Two round rails under a drone carry its camera. Each rail passes through two of these parts, with a rubber grommet between rail and metal against vibration.

- Above: a 2.5 mm plate with two countersunk holes for M2.5 x 6 screws, 15 mm apart across the rail.
- Rail: 12 mm diameter, its axis 16 mm below the plate.
- Grommet, bought: for a 16 mm hole in a 2 mm panel, with lips 21 mm across and 2 mm thick on both sides.
- Load: 11 kg on four parts at 2 g, so 54 N down on each, plus pulls along the rail.
- Low weight; outdoor use.
- 1200 a year.

The grommet wants a 2 mm panel, but the foot needs more thickness for its screws. So the part is 6 mm thick, with a recess of 21.6 mm diameter and 2 mm depth from each side. The 2 mm left between them seats the grommet, and its lips lie protected in the recesses.

At the foot, 6 mm leaves 1.75 mm of metal on each side of an M2.5 thread. The threads are 4.2 mm deep for 3.5 mm of screw. The foot is 22 mm wide, to resist the rail's sideways sway.

From there straight flanks run into a 12.5 mm radius round the rail, which leaves 1.7 mm outside the recess. For 54 N that is ample.

The profile, hole and recesses are milled from 6061. The threads enter from the edge and are made in a jig.

The model, in CadQuery:

```python
"""Rail hanger. The origin is on the rail's axis, in the middle of the thickness; the plate is above, at z = 16."""

from math import acos, atan2, cos, degrees, hypot, radians, sin
import cadquery as cq

M25 = 2.5
PITCH = {M25: 0.45}
RAIL_DROP = 16
HANGER_T = 6
HANGER_R = 12.5
HANGER_FOOT = 22
HANGER_SCREW = 7.5
HANGER_THREAD = 4.2
GROMMET_HOLE = 16
GROMMET_GROOVE = 2
GROMMET_RECESS = 21.6


def polar(r, angle):
    return r * cos(radians(angle)), r * sin(radians(angle))


foot = HANGER_FOOT / 2
x, z = polar(HANGER_R, degrees(atan2(RAIL_DROP, foot) - acos(HANGER_R / hypot(foot, RAIL_DROP))))
hanger = (
    cq.Workplane("XZ")
    .moveTo(x, z)
    .lineTo(foot, RAIL_DROP)
    .lineTo(-foot, RAIL_DROP)
    .lineTo(-x, z)
    .threePointArc((0, -HANGER_R), (x, z))
    .close()
    .extrude(HANGER_T / 2, both=True)
)
for side in ("<Y", ">Y"):
    hanger = (
        hanger.faces(side)
        .workplane(origin=(0, 0, 0))
        .cboreHole(GROMMET_HOLE, GROMMET_RECESS, (HANGER_T - GROMMET_GROOVE) / 2)
    )

# The room of a tapped hole: the thread, and the tap drill three pitches deeper.
hanger = (
    hanger.faces(">Z")
    .workplane(origin=(0, 0, RAIL_DROP))
    .pushPoints([(side * HANGER_SCREW, 0) for side in (-1, 1)])
    .cboreHole(M25 - PITCH[M25], M25, HANGER_THREAD, HANGER_THREAD + 3 * PITCH[M25])
)

result = hanger
```
